The lower eye joins a motorcycle shock to the rear linkage and also sets the shock's length. From the bolt axis, the rod-end block's face is at 31 mm, and must be able to move out to 36; its M16 × 1.5 hole is tapped 24 mm deep, and a 9 mm locknut sits below it. The eye holds a spherical bearing, 26 mm outside with a 9 mm wide outer ring, between two standard snap rings for 26 mm bores. On each side a 28 × 37 × 4 mm lip seal keeps out mud, inside a linkage fork 38 mm wide. Landings push along the shank with 15 kN. The rider must see when the longest safe setting is reached. Build 400 a year.

One piece of 7075 does both jobs: an eye with a threaded shank, turned, then milled flat on both sides. The eye is a 44 mm ball cut to 20 mm wide, which leaves 9 mm of metal around the middle of the bearing. The bearing is pressed into 25.97 mm, and 15 kN over 26 × 9 mm is 64 MPa. Seal pockets 37 mm across and 3 mm deep lie outside the snap ring grooves.

The shank ends 52.5 mm from the bolt axis. That puts 21.5 mm in the block at the shortest setting and 16.5 mm at the longest. Its weakest sections are 13.9 mm across, at the thread relief and the limit mark: 15,000 / 152 = 99 MPa.

The mark is a 1.1 mm groove that ends 27 mm from the axis. It comes out from under the locknut just as the 5 mm is used up. It only warns; nothing stops the eye there.

The part in CadQuery (millimetres):

```python
"""Lower eye."""

import math

import cadquery as cq

LOWER_EYE_Z = 22
EYE_THREAD = (16, 1.5)
BEARING_SEAT = 25.97
OUTER_W = 9
EYE_GROOVE = 26.8
EYE_SLOT = 1.3
EYE_D, EYE_W, EYE_SHOULDER, SHANK_END = 44, 20, 20, 52.5
SEAL_D = 37
SEAL_DEPTH = 3
LOCKNUT_H = 9
LENGTH_RANGE = 5
MARK_W = 1.1
BLOCK_Z = 53
LOCKNUT_DROP = BLOCK_Z - LOCKNUT_H - LOWER_EYE_Z - EYE_SHOULDER
RELIEF = 3


def root(thread):
    """Diameter of the relief behind a male thread."""
    return round(thread[0] - 1.4 * thread[1], 1)


r = EYE_THREAD[0] / 2
root_r = root(EYE_THREAD) / 2
shoulder_r = math.sqrt((EYE_D / 2) ** 2 - EYE_SHOULDER**2)
mark_top = EYE_SHOULDER + LOCKNUT_DROP + LENGTH_RANGE

eye = (
    cq.Workplane("XZ")
    .moveTo(0, -EYE_D / 2)
    .threePointArc((EYE_D / 2, 0), (shoulder_r, EYE_SHOULDER))
    .lineTo(root_r, EYE_SHOULDER)
    .lineTo(root_r, EYE_SHOULDER + RELIEF)
    .lineTo(r, EYE_SHOULDER + RELIEF)
    # limit mark: clears the locknut at full length
    .lineTo(r, mark_top - MARK_W)
    .lineTo(root_r, mark_top - MARK_W)
    .lineTo(root_r, mark_top)
    .lineTo(r, mark_top)
    .lineTo(r, SHANK_END - 1)
    .lineTo(r - 1, SHANK_END)
    .lineTo(0, SHANK_END)
    .close()
    .revolve(360, (0, 0, 0), (0, 1, 0))
    .intersect(cq.Workplane("XY").box(2 * EYE_D, EYE_W, 3 * SHANK_END))
)

# bearing seat
eye = eye.cut(cq.Workplane("XZ").circle(BEARING_SEAT / 2).extrude(EYE_D / 2, both=True))

for side in (1, -1):
    groove = (
        cq.Workplane("XZ", origin=(0, side * OUTER_W / 2, 0))
        .circle(EYE_GROOVE / 2)
        .extrude(-side * EYE_SLOT)
    )
    seal = (
        cq.Workplane("XZ", origin=(0, side * (EYE_W / 2 - SEAL_DEPTH), 0))
        .circle(SEAL_D / 2)
        .extrude(-side * SEAL_DEPTH)
    )
    eye = eye.cut(groove).cut(seal)

result = eye
```
